This part is the face of a small robot. It holds an ultrasonic range sensor upright and takes the bumps.

All heights are from the underside of the head's base, at the middle.
- Sensor: a 45 by 20 mm board behind, with two cans 16 mm across and 12 mm high that look out forward. Their centres are at 17.5 mm and 26 to 27 mm apart, depending on the supplier.
- Also on the board's front: a crystal 10 by 3.5 mm, centred at 10 mm, and the solder of four pins, 2.54 mm apart, at 27 mm. The board should lie flat. Clear double-sided tape holds it on the back of the face.
- Base: sheet 4.6 to 5.4 mm thick, meeting the face at right angles from height 0. It has a tab 10 mm wide in the middle and M3 screws 9.5 mm to each side, 2.5 mm up.
- A knock of 20 N at can height, from the front.
- 500 a year.

Different makes of sensor must fit, so the eyes are slots, 16.8 mm wide and 16.3 mm high, 26.5 mm apart. They accept cans from 25.7 to 27.3 mm apart and still hold them closely in height.

The plate is 5 mm acrylic, cut by laser in one pass with no drilling. The cans stand 7 mm proud of it. For the board to lie flat, the crystal gets its own slot, and a notch in the top edge clears the solder of the pins.

The outline follows the parts: 10.5 mm radii round the eyes, which leave about 2 mm of rim, and 10 mm radii at the chin. The chin reaches 2.5 mm below the base, to close the tab's slot underneath.

The weakest section for a knock is through that slot and the two screw holes, where 23.8 mm of width remains. There 20 N × 15 mm gives 3 MPa.

The cans meet a knock first, and push the board off the plate. The tape has about 340 mm² to hold it by, so 20 N pulls at 0.06 MPa, or at about 0.2 MPa at the tape's edge if one can takes it all. An acrylic tape bears that for a knock, if it covers all of the plate that the board touches.

The model, in build123d:

```python
"""Face plate."""

from math import acos, atan2, cos, degrees, dist, radians, sin
from build123d import *

T, SHEET_TOL = 5, 0.4  # cast acrylic, for every plate; it comes 4.6 to 5.4 thick
PLAY = 0.3  # between cut faces, and round a bought part
SLOT = T + SHEET_TOL + 0.1  # takes the thickest sheet
SCREW_HOLE = 3.6  # clears M3, and is wide enough for the laser
FACE_SCREW_X = 9.5
FACE_TAB = 10
EYE_PITCH = 26.5
EYE_Z = 17.5
EYE_D = 16
BROW_R = 10.5
EYE_X = EYE_PITCH / 2
EYE_PLAY = 0.8  # sideways, in each eye: they take pitches from 25.7 to 27.3
CHIN_X, CHIN_R, CHIN_Z = 12, 10, -2.5
CRYSTAL, CRYSTAL_Z = (10, 3.5), 10
PITCH = 2.54


def polar(centre, radius, angle):
    return centre[0] + radius * cos(radians(angle)), centre[1] + radius * sin(radians(angle))


def bearing(start, end=None):
    """Direction from start to end, or from the origin to start."""
    start, end = (start, end) if end else ((0, 0), start)
    return degrees(atan2(end[1] - start[1], end[0] - start[0]))


def taper(a, radius_a, b, radius_b):
    """Two circles and what lies between their outer tangents."""
    along, spread = bearing(a, b), degrees(acos((radius_a - radius_b) / dist(a, b)))
    with BuildSketch() as shape:
        with BuildLine():
            near = ThreePointArc(*(polar(a, radius_a, along + turn) for turn in (spread, 180, -spread)))
            far = ThreePointArc(*(polar(b, radius_b, along + turn) for turn in (-spread, 0, spread)))
            Line(near @ 1, far @ 0)
            Line(far @ 1, near @ 0)
        make_face()
    return shape.sketch


with BuildPart() as face:
    with BuildSketch():
        for s in (1, -1):
            add(taper((s * EYE_X, EYE_Z), BROW_R, (s * CHIN_X, CHIN_Z + CHIN_R), CHIN_R))
        with Locations((0, CHIN_Z)):
            Rectangle(2 * CHIN_X, EYE_Z - CHIN_Z, align=(Align.CENTER, Align.MIN))
        with Locations((0, EYE_Z)):
            Rectangle(EYE_PITCH, BROW_R, align=(Align.CENTER, Align.MIN))
            with GridLocations(EYE_PITCH, 0, 2, 1):
                SlotOverall(EYE_D + EYE_PLAY, EYE_D + PLAY, mode=Mode.SUBTRACT)
        with Locations((0, EYE_Z + BROW_R)):  # clears the solder of the sensor's pins
            RectangleRounded(4 * PITCH + 1, 7, 1, mode=Mode.SUBTRACT)
        with Locations((0, CRYSTAL_Z)):
            SlotOverall(CRYSTAL[0] + 0.6, CRYSTAL[1] + 0.6, mode=Mode.SUBTRACT)
        with Locations((0, T / 2)):
            Rectangle(FACE_TAB + PLAY, SLOT, mode=Mode.SUBTRACT)
            with GridLocations(2 * FACE_SCREW_X, 0, 2, 1):
                Circle(SCREW_HOLE / 2, mode=Mode.SUBTRACT)
    extrude(amount=T)

result = face.part
```
